The rod you are to design links a sealed screw drive to the two jaws of an underwater gripper.

Positions are from the axis of the cross pin that works the jaws, with the rod drawn in; negative is towards the drive. The pin is a 5 x 16 mm dowel. The jaws leave a 3.6 mm gap for the rod at the pin. A plastic bush of 10.05 mm bore guides it from −33 to −13, and an O-ring for a 10 mm rod seals it from −41 to −37.7. The drive's bronze nut, with an M6 x 1 socket 10.5 mm deep, has its face at −58.5.

The rod moves 13.5 mm outward and back, and carries up to 790 N both ways. One side is in sea water at 10 bar, the other dry. 100 a year.

Seal and sea water settle the material: stainless steel 316, turned, then ground to 9.98 mm where it slides.

At the jaws the rod is milled to a blade 3.2 mm thick, which leaves 0.2 mm on either side in the gap. The blade starts 25 mm behind the pin. That keeps 8 mm of full round in the bush when the rod is drawn in, and the step stays nearly 13 mm clear of the seal. With the rod out, the round part still covers the seal.

The pin is pressed into a 4.97 mm hole. Beside it (9.98 − 4.97) × 3.2 = 16 mm² remain, so 790 N gives about 50 MPa.

At the other end an M6 x 1 stud, 8 mm long, screws into the nut until the rod's shoulder seats. The thread's relief is 4.5 mm across, which also gives 50 MPa. Both are about a quarter of the yield.

The model, in build123d:

```python
"""Push rod. z points outward; the pin lies along y at z = -18, so the brief's positions are z + 18."""

from build123d import *

JAW_L = 84
JAW_T = 16
JAW_TAIL = 3
TAIL_PLAY = 0.2
STROKE, PIN_Z, PIN_D, ROD_D, BLADE_ROOT = 13.5, -18, 5, 10, -43
ROD_BLADE = JAW_T - 4 * (JAW_TAIL + TAIL_PLAY)
SPIGOT_END = -61
STUD_L = 8
BUFFER_T = 2
NUT_Z = SPIGOT_END - STROKE - BUFFER_T
UP, DOWN = (Align.CENTER, Align.CENTER, Align.MIN), (Align.CENTER, Align.CENTER, Align.MAX)
Y = Vector(0, 1, 0)
SIDES = (-1, 1)


def spot(point, way, across=None):
    """A place whose z axis points along way."""
    return Location(Plane(Vector(point), x_dir=across, z_dir=way))


def outline(*corners):
    """A flat outline through (x, y); a third number rounds that corner, or chamfers it if negative."""
    with BuildSketch() as sketch:
        Polygon(*[c[:2] for c in corners], align=None)
        for x, y, size in (c for c in corners if len(c) > 2):
            corner = sketch.vertices().sort_by_distance((x, y, 0))[0]
            fillet(corner, size) if size > 0 else chamfer(corner, -size)
    return sketch.sketch


def section(*corners):
    """The half section of a round piece, through (diameter, z)."""
    return Plane.XZ * outline(*[(c[0] / 2, *c[1:]) for c in corners])


def bore(d, depth):
    Cylinder(d / 2, depth, align=DOWN, mode=Mode.SUBTRACT)


def push_rod_section():
    d, tip = ROD_D - 0.02, PIN_Z + ROD_D / 2
    return section((0, NUT_Z - STUD_L), (6, NUT_Z - STUD_L, -0.6), (6, NUT_Z - 1.6), (4.5, NUT_Z - 1.6), (4.5, NUT_Z), (d, NUT_Z, -0.6), (d, tip, -1.5), (0, tip))


with BuildPart() as rod:
    revolve(push_rod_section(), Axis.Z)
    with Locations(*[(0, s * (ROD_BLADE + ROD_D) / 2, BLADE_ROOT) for s in SIDES]):
        Box(2 * ROD_D, ROD_D, JAW_L, align=UP, mode=Mode.SUBTRACT)
    with Locations(spot((0, ROD_D / 2, PIN_Z), Y)):
        bore(PIN_D - 0.03, ROD_D)

result = rod.part
```
